At each foot of a cargo drone's landing gear, a leg meets a skid. This part joins the two.

Datum is the point where their axes cross. The skid is a level carbon tube, 20 mm outside. The leg is a carbon tube, 22 mm outside and 1.5 mm thick, square to the skid and leaning 15.8° from upright. Its cut end is 14 mm from the datum. The skid has a level 3 mm cross-hole at the datum and must come off for replacement; the leg needn't part from this piece.

Toward its nearer end, the skid runs on for 91 mm, of which its end fitting needs 50.

A hard landing sends 196 N down the leg. The part may touch rough grass and stones. We build 200 a year.

Two tubes cross at a lean, so the simplest body is two sleeves grown together. Printed PA12 makes that in one piece, is tough against stones, and at 200 a year needs no mould.

The skid's sleeve is 68 mm long and 26 mm across, bored 20.4 mm. It leaves the end fitting more than its 50 mm. The leg's socket is 28 mm outside, bored 22.4 mm and 52 mm deep, so it grips the leg over more than twice its diameter. Both have 2.8 mm walls. The 0.2 mm gap round the leg is for adhesive.

The leg stands on a floor 14 mm from the skid's axis, with 3.8 mm of nylon above the skid's bore. A landing's 196 N on the tube's 97 mm² end is only 2 MPa, so the bond needn't carry it.

A 3 mm hole for a spring pin runs level through the sleeve, turned 15.8° from the leg's square to meet the skid's own hole. Driving the pin out frees the skid. A cone blends socket into sleeve.

The model, in CadQuery:

```python
"""Skid tee. The origin is the datum. X runs along the skid and Z up the leg, so Z leans 15.8° from upright."""

import cadquery as cq

BOND = 0.4
LEAD_IN = 0.5
SKID_D = 20
SLEEVE_D = 26
TEE_L = 68
TEE_SOCKET_D = 28
TEE_RISE = 66
TEE_FLOOR = 14
LEG_D, LEG_LEAN = 22, 15.8
SKID_PIN = 3

sleeve = cq.Workplane("YZ").circle(SLEEVE_D / 2).extrude(TEE_L / 2, both=True)
socket = (
    cq.Workplane("XZ")
    .polyline([
        (0, 2),
        (SLEEVE_D / 2 - 0.5, 2),
        (TEE_SOCKET_D / 2, TEE_FLOOR),
        (TEE_SOCKET_D / 2, TEE_RISE),
        (0, TEE_RISE),
    ])
    .close()
    .revolve(360, (0, 0), (0, 1))
)
skid_bore = cq.Workplane("YZ").circle((SKID_D + BOND) / 2).extrude(TEE_L / 2, both=True)
leg_bore = (
    cq.Workplane("XY", origin=(0, 0, TEE_FLOOR))
    .circle((LEG_D + BOND) / 2)
    .extrude(TEE_RISE - TEE_FLOOR)
)
pin_bore = (
    cq.Workplane("XZ")
    .circle(SKID_PIN / 2)
    .extrude(SLEEVE_D, both=True)
    .rotate((0, 0, 0), (1, 0, 0), LEG_LEAN)
)

tee = sleeve.union(socket).cut(skid_bore).cut(leg_bore)
tee = tee.faces(">Z").edges(cq.selectors.RadiusNthSelector(0)).chamfer(LEAD_IN)
tee = tee.faces("<X or >X").edges(cq.selectors.RadiusNthSelector(0)).chamfer(LEAD_IN)
tee = tee.cut(pin_bore)

result = tee
```
